- First gear stage of a small toy drive, 20:1, running in grease.
- All lengths are from the front face of the motor's can, along its shaft, mm.
- Motor: nose 6.15 across, up to 1.7. Shaft 2.0 across, knurled, ends at 9.4. The rotor has up to 0.6 of end play.
- Wheel: PA6, 20 straight teeth, module 0.5, 20 degrees, tip diameter 11, face 3, teeth 0.70 thick. Its axis crosses at right angles, 7.5 to the side, at 8.0.
- Right-handed; in use the wheel pushes it towards the motor.
- 8,000 rpm and 1 N mm; 4 N mm when stalled.
- Free room: radius 4, up to 13.
- 200,000 a year.

A 20:1 step on a 20-tooth wheel means a single start, with a lead of pi x 0.5 = 1.57 mm. The 7.5 centre distance less the wheel's 5 mm pitch radius leaves a pitch diameter of 5, a tip of 6 and a root of 3.75. Over the 1.95 bore that leaves 0.9 of wall.

The thread crosses the wheel's straight teeth at 5.7 degrees, or 0.3 mm over their 3 mm face. So I thin it to 0.62 at the pitch line, which leaves about 0.25 of play in the middle of the face, and just under 0.2 once the crossing has taken its share.

The worm is 9.7 long and starts at 2.7, 1 mm clear of the nose, so the 0.6 of end play can't bring them together. The shaft stops on a floor in the bore, 6.7 deep. At stall the wheel pushes with about 4 x 20 x 0.53 / 5 = 8.5 N, and that floor takes it. A 1 mm hole vents the bore.

It is acetal, moulded lying down, so two halves form the thread and only the bore needs a sliding pin.

The model, in build123d:

```python
"""Worm."""

import math
from functools import cache
from build123d import *

ADD = Mode.ADD
CUT = Mode.SUBTRACT


def polar(r, angle, about=(0, 0)):
    return about[0] + r * math.cos(math.radians(angle)), about[1] + r * math.sin(math.radians(angle))


def lean(height, draft=1.0):
    """How far a wall with this draft moves over that height."""
    return height * math.tan(math.radians(draft))


RIB_DRAFT = 0.6
MOTOR_PRESS_D = 1.95
BORE_VENT = 1
NOSE_L = 1.7
MOTOR_SHAFT_L = 9.4
MODULE = 0.5
PRESSURE = 20
PINION_TEETH = 12
OUTPUT_TEETH = 30
PULLEY_TEETH = 20
WORM_D, WORM_L, WORM_LEAD, WORM_THREAD = 5, 9.7, math.pi * MODULE, 0.62
PULLEY_X = MODULE * PULLEY_TEETH / 2
SPUR_CENTRES = MODULE * (PINION_TEETH + OUTPUT_TEETH) / 2
LAY_ANGLE = math.degrees(math.acos(-PULLEY_X / SPUR_CENTRES))
LAY = polar(SPUR_CENTRES, LAY_ANGLE)
MOTOR_Y = LAY[1] + 8
WORM_GAP = 1  # to the motor's nose: the worm thrusts that way, and takes up the rotor's end play without touching it
WORM_START = NOSE_L + WORM_GAP
WORM_SEAT = MOTOR_SHAFT_L - WORM_START  # the depth at which the motor's shaft stops in it


def turned(profile, mode=ADD):
    """Revolves (r, z) corners about the upright axis; a third number rounds that corner."""
    with BuildSketch() as section:
        Polygon(*[p[:2] for p in profile], align=None)
        for p in profile:
            if len(p) > 2:
                fillet(section.vertices().sort_by_distance(p[:2])[0], p[2])
    add(Solid.revolve(Plane.XZ * section.face(), 360, Axis.Z), mode=mode)


def post(d, z0, z1, mode=ADD, draft=RIB_DRAFT):
    """A round boss or hole, d across at z0."""
    turned([(0, z0), (d / 2, z0), (d / 2 - lean(abs(z1 - z0), draft), z1), (0, z1)], mode)


def bore(d, z0, z1, lead=0.3, draft=0):
    """A hole with a lead-in at z0. Bearings and press fits have no draft."""
    way = math.copysign(1, z1 - z0)
    turned([(0, z0), (d / 2 + lead, z0), (d / 2, z0 + way * lead), (d / 2 - lean(abs(z1 - z0), draft), z1), (0, z1)], CUT)


@cache
def make_worm():
    """Single start, right-handed; a gap faces the worm wheel's axis, which lies on the +x side.
    z = 0 is the worm's motor end, 2.7 from the can's front face, and z runs away from the motor."""
    tip, root, flare = WORM_D / 2 + MODULE, WORM_D / 2 - 1.25 * MODULE, math.tan(math.radians(PRESSURE))
    gap = lambda r: (WORM_LEAD - WORM_THREAD) / 2 + (r - WORM_D / 2) * flare
    first = (MOTOR_Y - LAY[1] - WORM_START) % WORM_LEAD - 2 * WORM_LEAD
    with BuildPart() as groove:
        with BuildSketch(Plane.XZ):
            Polygon((root, -gap(root)), (tip + 0.1, -gap(tip + 0.1)), (tip + 0.1, gap(tip + 0.1)), (root, gap(root)), align=None)
        with BuildLine():
            Helix(WORM_LEAD, WORM_LEAD, WORM_D / 2)
        sweep(is_frenet=True)
    with BuildPart() as worm:
        with Locations(Rot(0, 0, 45)):
            turned([(0, 0), (root - 0.1, 0), (tip, 0.7), (tip, WORM_L - 0.7), (root - 0.1, WORM_L), (0, WORM_L)])
        for k in range(math.ceil(WORM_L / WORM_LEAD) + 2):
            with Locations((0, 0, first + k * WORM_LEAD)):
                add(groove.part, mode=CUT)
        bore(MOTOR_PRESS_D, 0, WORM_SEAT, 0.2)
        post(BORE_VENT, WORM_SEAT, WORM_L, CUT, 0)
    return worm.part


result = make_worm()
```
